This nut joins a wall-mounted kitchen mixer to a flange on the supply pipe, and 6,000 a year are needed. Measured toward the wall from the mixer's end face, it must turn freely on a tailpiece with a 24 mm shank from 0 to 4 mm and a 27 mm collar from 4 to 9 mm, and pull up a flange that has an M30x1.5 outside thread from 10.7 to 18.5 mm and a 35 mm hexagon starting at 21 mm. A rubber gasket, 29.8 mm across and 2 mm thick, is squeezed to 1.7 mm between collar and flange and has to stay in the nut when the joint is opened, because it keeps a loose check valve in; the joint sees water at 8.6 bar and 82 °C.

The nut has to pull on the collar, so it gets an inward lip 3.5 mm thick with a 24.5 mm hole, which passes the shank but not the 27 mm collar. Pressure over the 30 mm thread is 0.86 × 707 = 608 N. Spread round the lip at the collar's edge, that shears it at only about 2 MPa.

I turn it from 35 mm brass hexagon bar, so one spanner size fits both nut and flange, then plate it with nickel and chrome. It is 18 mm long and leaves 0.5 mm to the mixer's face and 2.5 mm to the flange's hexagon, so neither touches before the gasket is squeezed.

Behind about 7 mm of thread is a groove 30.4 mm in diameter. The 29.8 mm gasket snaps past the thread's 28.5 mm core into it and stays there when the flange comes off.

The part in OpenSCAD (millimetres):

```openscad
// Union nut. Z runs toward the wall, and the mixer's end face is at z = 24.

$fn = 96;
eps = 0.01;

M30_D = 30;  // inlet unions
M30_CORE = 28.5;
WASHER_T = 2;
UNION_AF = 35;
UNION_Z = [24.5, 42.5];
UNION_LIP = 28;
TAIL_Z = [16.5, 33];
TAIL_D = 24;
GASKET_D = 29.8;
GASKET_GROOVE = [TAIL_Z[1] - 0.3, TAIL_Z[1] + WASHER_T + 0.35];

// Solid of revolution about Z from [diameter, z] points.
module revolved(points) {
    rotate_extrude()
        polygon([for (p = points) [p[0] / 2, p[1]]]);
}

// Hexagon bar with its corners chamfered at 30 degrees.
module hexagon(af, z0, z1) {
    drop = (0.2 * af + 0.2) / 2 * tan(30);
    intersection() {
        translate([0, 0, z0])
            cylinder(d = af / cos(30), h = z1 - z0, $fn = 6);
        revolved([
            [0, z0],
            [af - 0.2, z0],
            [1.2 * af, z0 + drop],
            [1.2 * af, z1 - drop],
            [af - 0.2, z1],
            [0, z1],
        ]);
    }
}

// tail hole, thread core, gasket groove and thread with its lead chamfer
module bore() {
    revolved([
        [0, UNION_Z[0] - eps],
        [TAIL_D + 0.5, UNION_Z[0] - eps],
        [TAIL_D + 0.5, UNION_LIP],
        [M30_CORE, UNION_LIP],
        [M30_CORE, GASKET_GROOVE[0]],
        [GASKET_D + 0.6, GASKET_GROOVE[0]],
        [GASKET_D + 0.6, GASKET_GROOVE[1]],
        [M30_D, GASKET_GROOVE[1]],
        [M30_D, UNION_Z[1] - 0.3],
        [M30_D + 2 * 0.3, UNION_Z[1]],
        [M30_D + 2 * 0.3, UNION_Z[1] + eps],
        [0, UNION_Z[1] + eps],
    ]);
}

difference() {
    hexagon(UNION_AF, UNION_Z[0], UNION_Z[1]);
    bore();
}
```
